The filler of a 6 litre spray tank is opened at every refill, by hands in wet gloves. The tank rocks in flight and empties at a few litres a minute, so its cap must seal and still let air in.

All heights are taken from the rim of the neck.
- Neck: 80 mm across, with an external thread 84 x 4 mm, 2 mm deep, two turns beginning 14 mm below the rim. Its tooth is 3.1 mm wide at the root and 1 mm near the crest, with flanks of 30°.
- Seal: a foam ring 2.5 mm thick on the rim, to be squeezed by about a third.
- Air valve: a snap-in duckbill for a 2.5 mm hole in a wall 2 mm thick.
- Pesticides and sunlight.
- Our moulds have no unscrewing cores; a lathe is at hand.
- 1,000 a year.

Polypropylene stands the chemicals and moulds cheaply. Plain polypropylene turns brittle in sunlight, so the cap must be moulded in a black grade stabilised against ultraviolet light. As the mould cannot unscrew, the cap comes out with a plain, slightly drafted mouth, and the lathe cuts the thread. At 1,000 a year that costs less than a special tool.

The ceiling stands 1.7 mm above the rim when the cap is tight, so the 2.5 mm seal is squeezed by 32 %. The thread is placed for this position, with 0.3 mm of play on its flank.

For wet gloves the cap is 94 mm across, with twelve lobes and a skirt of 18 mm. Slots from below core out the lobes, since solid ones would sink and pull the mouth out of round before turning. The top is 3 mm thick and sunk by 1 mm in the middle, which gives the valve its 2 mm wall round a 2.5 mm hole.

CAD program (build123d, mm):

```python
"""Tank cap."""

from math import radians, tan
from build123d import *

DRAFT = 1
THREAD_PITCH = 4
NECK_D = 80
NECK_THREAD, NECK_THREAD_DEPTH = -14, 2
CAP_THREAD_TOP, CAP_THREAD_ROOT, FLANK_PLAY = -4.3, 1.2, 0.3  # the seal lifts the cap by the play of its thread
CAP_R, CAP_TOP, CAP_SKIRT, CAP_CEILING, LOBES = 47, 4.7, 18, 1.7, 12
UP = (Align.CENTER, Align.CENTER, Align.MIN)
CUT = Mode.SUBTRACT


def outline(points, plane=Plane.XY, radius=0, inset=0):
    """A polygon on a plane, drawn in by inset, with rounded corners."""
    if sum(a[0] * b[1] - b[0] * a[1] for a, b in zip(points, [*points[1:], points[0]])) < 0:
        points = points[::-1]
    with BuildSketch(plane) as sketch:
        Polygon(*points, align=None)
        if inset:
            offset(amount=-inset, kind=Kind.INTERSECTION)
        if radius:
            fillet(sketch.vertices(), radius)
    return sketch.sketch


def turned(profile, mode=Mode.ADD):
    revolve(outline(profile, Plane.XZ), Axis.Z, mode=mode)


def level(z):
    return Plane.XY.offset(z)


THREAD_START = Rot(0, 0, 70)  # where the neck's thread begins, round its axis
CAP_BORE = NECK_D + 2 * NECK_THREAD_DEPTH + 0.4
CAP_CREST_D = NECK_D + 0.6


def cap_lobe_cores(grow=0):
    with BuildPart() as cores:
        with BuildSketch(level(-CAP_SKIRT)):
            with PolarLocations(CAP_R - 2.6, LOBES):
                SlotOverall(12 + 2 * grow, 2 + 2 * grow, rotation=90)
        extrude(amount=CAP_SKIRT - 1 + grow, taper=DRAFT)
    return cores.part


threaded = True

r, crest = CAP_BORE / 2, CAP_CREST_D / 2
flank, end = NECK_THREAD_DEPTH * tan(radians(30)), THREAD_START * Rot(0, 0, 360 * (CAP_THREAD_TOP - NECK_THREAD - FLANK_PLAY) / THREAD_PITCH)
with BuildPart() as cap:
    turned([(0, CAP_TOP), (CAP_R - 6, CAP_TOP), (CAP_R - 0.5, CAP_TOP - 3.5), (CAP_R, -CAP_SKIRT), (r + 0.2, -CAP_SKIRT), (crest + 0.2, 2 - CAP_SKIRT), (crest, CAP_CEILING), (0, CAP_CEILING)])
    add(cap_lobe_cores(), mode=CUT)
    if threaded:
        for turn in range(4):
            z, half = CAP_THREAD_TOP - (turn + 1) * THREAD_PITCH, CAP_THREAD_ROOT / 2
            groove = outline([(r - NECK_THREAD_DEPTH, z - half - flank), (r, z - half), (r, z + half), (r - NECK_THREAD_DEPTH, z + half + flank)], Plane.XZ)
            sweep(end * groove, end * Edge.make_helix(THREAD_PITCH, THREAD_PITCH, r, (0, 0, z)), is_frenet=True, mode=CUT)
    with PolarLocations(CAP_R + 7.6, LOBES, 180 / LOBES), Locations((0, 0, -CAP_SKIRT)):
        Cone(10, 10.4, CAP_SKIRT + CAP_TOP, align=UP, mode=CUT)
    with BuildSketch(level(CAP_TOP)) as panels:
        Circle(37)
        Circle(16, mode=CUT)
        with PolarLocations(25, 3, 90):
            Rectangle(40, 14, mode=CUT)
        fillet(panels.vertices(), 2)
        Circle(9.5)
    extrude(amount=-1, mode=CUT)
    Hole(1.25)  # vent

result = cap.part
```
